This short shaft takes belt drive into a robot's wrist and turns a mitre gear there; 25 a year.

Measure z along the shaft from the point where the gears' axes cross:

- mitre gear, bore 6 mm, from z = 6 to 17, M3 set screw at 13.5
- ball bearings 686 (6 x 13 x 5 mm) at 17 to 22 and 30 to 35, their outer rings free to slide
- belt pulley, bore 6 mm, from 40.5 to 52, M3 set screw at 49.6, belt in the plane z = 43.8

Pulley and outer bearing must each find their place without measuring. The shaft turns at up to 6,100 rpm with 0.26 Nm at peak, and the belt pulls up to 50 N. The bearings go on from the ends. It runs inside a closed wrist, where the gears are greased and no water comes.

Strength is not the issue here: the belt's 50 N, 11.3 mm beyond the middle of the outer bearing, bends a 6 mm shaft with 27 MPa. Fits and positions decide the shape.

The outer rings slide, so the inner rings must be tight. The journal from z = 17 to 35 is ground to 6.005 mm, while the pulley's end is 6.00 so that the pulley slides on. Both bearings come on over the gear's end, and for them 6.00 would be too thick: a bearing's bore may be as small as 5.992 mm, so it could grip there by 0.008 mm. From z = 8 to 17 the shaft is therefore 5.985 mm, held between 5.98 and 5.99, and a gear bored to 6.00 mm sits at most 0.01 mm off centre. The journal widens to its full size over its first 0.5 mm, so that the gear still reaches the inner bearing. An 8 mm collar between 35 and 40.5 stops the outer bearing on one side and the pulley on the other. No grinding wheel leaves a sharp corner at z = 35, and the bearing clears a radius of only 0.15 mm. So the journal ends in a groove there, 1 mm wide and 0.1 mm deep, without which the bearing might stand off the collar.

Under each set screw a flat, 4.5 mm long and 0.5 mm deep, keeps the screw's burr below the surface, so the parts come off again. The shaft runs from 8 to 52 mm with chamfered ends. C45 bar turns and grinds well, and inside a closed wrist it needs no coating.

The model, in CadQuery:

```python
"""Mitre shaft."""

import cadquery as cq

LEAD_IN = 0.5
JOURNAL_GRIP = 0.005
B686 = dict(bore=6, outside=13, width=5)
B6704 = dict(bore=20, outside=27, width=4)
MOTOR_30 = dict(side=28, stator=36, brake=0, encoder=14, pilot=20, shaft=5, reach=15, pcd=33, m=3, plate=3)
SHAFT_FLAT = 0.5
PULLEY_GAP = 0.5
J6_STAGE = dict(motor=22, driven=20, belt=121, width=4)
PULLEY_FLANGE, PULLEY_HUB = {6: 1, 4: 0.8}, {6: 7, 4: 5}
MITRE_BACK = 17
MITRE_SET = 13.5


def belt_plane(stage):
    """From a pulley's inner face to the middle of its teeth."""
    return PULLEY_FLANGE[stage["width"]] + (stage["width"] + 1) / 2


def set_screw_level(stage):
    return 2 * belt_plane(stage) + PULLEY_HUB[stage["width"]] / 2


FORK_PLAY = 1
WRIST_HALF = 30
CHEEK_THICK = 6
CHEEK_IN = WRIST_HALF + FORK_PLAY
CHEEK_OUT = CHEEK_IN + CHEEK_THICK
WRIST_PULLEY = CHEEK_OUT + MOTOR_30["plate"] + PULLEY_GAP


def journal(bearing, stock=0.0):
    """The radius of a bearing's seat on its shaft, with stock for grinding."""
    return (bearing["bore"] + JOURNAL_GRIP) / 2 + stock


HUB_END = CHEEK_IN + B6704["width"]
MITRE_SHAFT = (8, WRIST_PULLEY + 11.5)
MITRE_PLAY = 0.015  # lets the bearings pass the gear's end
MITRE_GROOVE = (1, 0.1)  # width and depth; the grinding wheel runs out in it
MITRE_FLAT, MITRE_FLATS = 4.5, (MITRE_SET, WRIST_PULLEY + set_screw_level(J6_STAGE) - 0.5)


def make_mitre_shaft(stock=0.0):
    r, tight, (low, high) = B686["bore"] / 2, journal(B686, stock), MITRE_SHAFT
    slip, groove, floor = r - MITRE_PLAY / 2, HUB_END - MITRE_GROOVE[0], journal(B686) - MITRE_GROOVE[1]
    shaft = (
        cq.Workplane("XZ")
        .polyline([
            (0, low),
            (slip - LEAD_IN, low),
            (slip, low + LEAD_IN),
            (slip, MITRE_BACK),
            (tight, MITRE_BACK + LEAD_IN),
            (tight, groove),
            (floor, groove),
            (floor, HUB_END),
            (r + 1, HUB_END),
            (r + 1, WRIST_PULLEY),
            (r, WRIST_PULLEY),
            (r, high - LEAD_IN),
            (r - LEAD_IN, high),
            (0, high),
        ])
        .close()
        .revolve(360, (0, 0), (0, 1))
    )
    for z in MITRE_FLATS:
        flat = cq.Workplane("XY").box(r, 3 * r, MITRE_FLAT, centered=(False, True, True))
        shaft = shaft.cut(flat.translate((r - SHAFT_FLAT, 0, z)))
    return shaft


result = make_mitre_shaft()
```
